- First link of a robot arm, between the shoulder and elbow housings. The arm's wiring runs inside.
- Datum: the shoulder housing's end face. The elbow's end face is 487 mm away, on the same axis.
- Each housing has a spigot 41.36 mm in diameter and 42 mm long, with a 34 mm bore for the wiring. The link must fit it without shake and be removable.
- A collar 22 mm long will close each end on its spigot; its bore will be made to suit the link. The collar is split by 3.2 mm.
- Opposite the split, 11 mm from the end face, an M4 screw passes into the spigot and sets the link's angle.
- Bending: 130 N m at the shoulder in steady use, 220 N m peak.
- Mass counts, as the shoulder lifts it.
- Outdoor use and wash-down; 400 a year.

A round tube suits a link that is bent in any direction and has wires inside. I take stock 6061-T6 tube, 45 x 2 mm, sawn to 487 mm. It weighs about 0.35 kg.

The stock's 41 mm bore is too small for the spigots and not accurate enough, so both ends are ground out to 41.4 mm over 43 mm. That leaves 0.04 mm of play and clears the spigot's full length.

The ground end, just past the spigot, is the weakest place with the full moment. Its section modulus is 2,537 mm³, so 220 N m gives 87 MPa, well below the alloy's yield.

A closed tube would not shrink onto the spigot, so each end has a slit 3.2 mm wide and 21 mm long, in line with the collar's split. Opposite it, a 4.5 mm hole lets the M4 screw through at 11 mm.

Fitted dry, the ends would not be watertight: the slit lies open under the collar's split, and from there wash-down water can creep along the 0.04 mm of play to the wiring. So both spigots are coated with a sealant that stays soft before the link goes on, and the M4 screws too. It fills the play along the 20 mm or so of spigot beyond the slit, and the link can still be pulled off.

CAD program (CadQuery, mm):

```python
"""Link 1 tube. It goes on spigots coated with a soft sealant, which stops water that enters by the slits."""

import cadquery as cq

LINK1 = 580
BIG_TUBE = (45, 2)
BIG_SPIGOT_L = 42
COLLAR_L = 22
SLIT = 3.2
SEAT_CUT = 0.4

# drum diameters of the strain-wave joints
SHOULDER = 90  # size 25 reducer
ELBOW = 80  # size 20 reducer, to take the shoulder's brake and driver
CLEARANCE = {2: 2.4, 2.5: 2.9, 3: 3.4, 4: 4.5, 5: 5.5, 6: 6.6}


def reach(drum):
    return drum / 2 + 4


def tube_bore(tube):
    return tube[0] - 2 * tube[1] + SEAT_CUT


tube = BIG_TUBE
length = LINK1 - reach(SHOULDER) - reach(ELBOW)
spigot_l = BIG_SPIGOT_L

d, wall = tube
seat_r = tube_bore(tube) / 2
seat_l = spigot_l + 1
lead = 0.3

link = (
    cq.Workplane("XZ")
    .polyline([
        (d / 2, 0),
        (d / 2, length),
        (seat_r + lead, length),
        (seat_r, length - lead),
        (seat_r, length - seat_l),
        (d / 2 - wall, length - seat_l),
        (d / 2 - wall, seat_l),
        (seat_r, seat_l),
        (seat_r, lead),
        (seat_r + lead, 0),
    ])
    .close()
    .revolve(360, (0, 0), (0, 1))
)

screw_holes = (
    cq.Workplane("YZ")
    .pushPoints([(0, COLLAR_L / 2), (0, length - COLLAR_L / 2)])
    .circle(CLEARANCE[4] / 2)
    .extrude(d)
)

slits = (
    cq.Workplane("YZ")
    .pushPoints([(0, 0), (0, length)])
    .slot2D(2 * COLLAR_L - 2, SLIT, 90)
    .extrude(-d)
)

result = link.cut(screw_holes).cut(slits)
```
